One of two levers that raise a mower's cutting deck. An actuator pushes its upper arm, and the deck hangs from its lower arm. The other lever has an equal actuator of its own. Positions are from the pivot, with angles from straight ahead, upward positive, with the cut height at 100 mm.
- Pivot pin: 16 mm
- Actuator bolt, M8: 82 mm at 88°, up to 1,500 N square to the arm
- Deck pin, 10 mm: 160 mm at 194°
- Cross tube to the other lever, 22 mm outside diameter, held rigidly: 118 mm at 72°
- A 12 mm spacer bar is fixed to its face: 55 mm at 72°
- Swing: 57.5°
- Room along the pivot: 8 mm between a bush flange and the deck's hanger

The pins must line up with those of the other lever. 2,000 a year, outdoors.

All four holes lie in one plane and only 8 mm is free sideways, so this is a flat bell crank, laser-cut from 6 mm S235.

If the deck jams on this side alone, the other lever's actuator pushes here too, through the tube. Together they put 2 × 1,500 × 0.082 = 246 N m through the pivot. The plate is 44 mm deep there, less a 16.1 mm hole, which gives a modulus of about 1,840 mm³ and 134 MPa. Yield is 235.

The outline wraps each hole in its own radius: 22 mm at the pivot, 14 at the actuator, 15 at the deck pin and 17 round the tube. Straight tangents join them. A 20 mm fillet eases the inner corner between the arms.

Welding the tube pulls the plates a little. The three pin holes are therefore reamed in line afterwards, with 0.1 mm of play. The tube's hole has 0.3 mm and is left as cut.

The part in CadQuery (millimetres):

```python
"""Front crank."""

import math
import cadquery as cq


def polar(radius, angle, centre=(0, 0)):
    return (centre[0] + radius * math.cos(math.radians(angle)), centre[1] + radius * math.sin(math.radians(angle)))


THICK = 6
PIN_PLAY, REAMED_PLAY = 0.3, 0.1
PIVOT_D = 16
PUSH_PIN = polar(82, 88)
TUBE_AT = polar(118, 72)
HANG_PIN = polar(160, 194)
TUBE_D = 22
PIN_D = 8
HANG_D = 10


def heading(start, end):
    return math.degrees(math.atan2(end[1] - start[1], end[0] - start[0]))


def band(circles):
    """The outline of a band drawn round circles (x, y, radius), given anticlockwise."""
    following = circles[1:] + circles[:1]
    normals = [heading(a, b) - math.degrees(math.acos((a[2] - b[2]) / math.dist(a[:2], b[:2]))) for a, b in zip(circles, following)]
    outline = cq.Workplane("XY").moveTo(*polar(circles[0][2], normals[-1], circles[0]))
    for k, (a, b) in enumerate(zip(circles, following)):
        middle = normals[k - 1] + (normals[k] - normals[k - 1]) % 360 / 2
        outline = outline.threePointArc(polar(a[2], middle, a), polar(a[2], normals[k], a))
        outline = outline.lineTo(*polar(b[2], normals[k], b))
    return outline.close()


def crank(upper_arm):
    """A bell crank about its pivot, with reamed pin holes."""
    hub = (0, 0, 22)
    lever = (
        band([hub, *upper_arm]).extrude(THICK)
        .union(band([hub, (*HANG_PIN, 15)]).extrude(THICK))
        .edges("|Z")
        .edges(cq.selectors.NearestToPointSelector((-22, 18, THICK / 2)))
        .fillet(20)
    )
    for at, d in (((0, 0), PIVOT_D), (PUSH_PIN, PIN_D), (HANG_PIN, HANG_D)):
        lever = lever.faces(">Z").workplane(origin=(0, 0, 0)).pushPoints([at]).hole(d + REAMED_PLAY)
    return lever


result = (
    crank([(*TUBE_AT, 17), (*PUSH_PIN, 14)])
    .faces(">Z").workplane(origin=(0, 0, 0))
    .pushPoints([TUBE_AT])
    .hole(TUBE_D + PIN_PLAY)
)
```
